A 4.6 kg starter battery, 150 × 87 × 105 mm high, stands on the floor plate of a test drone and must stay put when the machine bounces or tilts; allow 1 g upwards. From the battery's centre, M6 screws through the floor plate stand at x = ±97 mm, with loose lock nuts under it. The booted terminals on top are 25 mm square, at x = ±55, y = 28 mm. Foam goes between clamp and battery to take up its tolerance: a 6 mm strip on top, squeezed to 4 mm, and 4 mm pads on all four sides. The crew swaps batteries outdoors. Two clamps are made a year.

One folded strap does the job: over the top, down both ends, and out into two feet with 6.6 mm holes. It is 24 mm wide, so its edge passes the terminal boots with 3.5 mm to spare. Two screws free the battery, while a spanner holds their nuts under the floor.

The ends stop it moving lengthwise. Sideways, two tabs 36 mm wide fold down over the top 18 mm of the battery's long sides. Inside, the clamp measures 158 × 95 mm and stands 109 mm over the floor, which leaves 4 mm for foam all round.

In 2 mm 5052-H32, an upward 45 N spread along the top gives about 56 MPa. The inner corners where tabs and strap meet are rounded to 10 mm, because a sharp corner there would start a crack under vibration. The blank is cut by laser and folded on the brake. The laser leaves the edges sharp, and the crew handles them at every swap: they are all broken by 0.4 mm, the holes' too, while the blank is still flat. The eight outer corners of feet and tabs are drawn square; a file takes off their points at the same time.

The part in CadQuery (millimetres):

```python
"""Battery clamp. x and y run from the battery's centre; z = 0 is the underside of the top, 109 mm over the floor."""

import cadquery as cq

CLEAR = {3: 3.4, 4: 4.5, 6: 6.6, 8: 9, 10: 11, 12: 13.5, 16: 17.5}  # ISO 273 medium
BOX_T = 2
BATTERY_SIZE = (150, 87, 105)
CLAMP_W = 24
CLAMP_FOOT = 24
CLAMP_TAB = (36, 20)  # folded down past the battery's sides
PAD_GAP = 4
EDGE_BREAK = 0.4  # the chamfer on cut edges, which the crew handles
CLAMP_BOLTS = BATTERY_SIZE[0] + 2 * PAD_GAP + 4 * BOX_T + CLAMP_FOOT + 4

length, width = (size + 2 * PAD_GAP for size in BATTERY_SIZE[:2])
height = BATTERY_SIZE[2] + PAD_GAP
t = BOX_T

# The strip over the battery's length, with its legs and feet
x = length / 2
foot_end = x + 2 * t + CLAMP_FOOT
legs = (
    cq.Workplane("XZ")
    .moveTo(0, t)
    .lineTo(x - t, t)
    .tangentArcPoint((x + t, -t), relative=False)
    .lineTo(x + t, 2 * t - height)
    .tangentArcPoint((x + 2 * t, t - height), relative=False)
    .lineTo(foot_end, t - height)
    .lineTo(foot_end, -height)
    .lineTo(x + 2 * t, -height)
    .tangentArcPoint((x, 2 * t - height), relative=False)
    .lineTo(x, -t)
    .tangentArcPoint((x - t, 0), relative=False)
    .lineTo(0, 0)
    .close()
    .extrude(CLAMP_W / 2, both=True)
    .mirror("YZ", union=True)
)

# The strip across it, with its tabs
y = width / 2
tabs = (
    cq.Workplane("YZ")
    .moveTo(0, t)
    .lineTo(y - t, t)
    .tangentArcPoint((y + t, -t), relative=False)
    .lineTo(y + t, -t - CLAMP_TAB[1])
    .lineTo(y, -t - CLAMP_TAB[1])
    .lineTo(y, -t)
    .tangentArcPoint((y - t, 0), relative=False)
    .lineTo(0, 0)
    .close()
    .extrude(CLAMP_TAB[0] / 2, both=True)
    .mirror("XZ", union=True)
)

# The inner corners of the top
inner_corners = cq.selectors.BoxSelector(
    (-CLAMP_TAB[0] / 2 - 1, -CLAMP_W / 2 - 1, -1),
    (CLAMP_TAB[0] / 2 + 1, CLAMP_W / 2 + 1, t + 1),
)
piece = legs.union(tabs).edges("|Z").edges(inner_corners).fillet(10)

bolt_holes = (
    cq.Workplane("XY", origin=(0, 0, -height))
    .pushPoints([(-CLAMP_BOLTS / 2, 0), (CLAMP_BOLTS / 2, 0)])
    .circle(CLEAR[6] / 2)
    .extrude(t)
)
piece = piece.cut(bolt_holes)

# Only the faces that the laser cut have edges as short as the sheet is thick; their longer edges are broken here, and the square corners of feet and tabs are left to the file
result = (
    piece.faces()
    .filter(lambda face: min(edge.Length() for edge in face.Edges()) < 1.01 * t)
    .edges()
    .filter(lambda edge: edge.Length() > 1.01 * t)
    .chamfer(EDGE_BREAK)
)
```
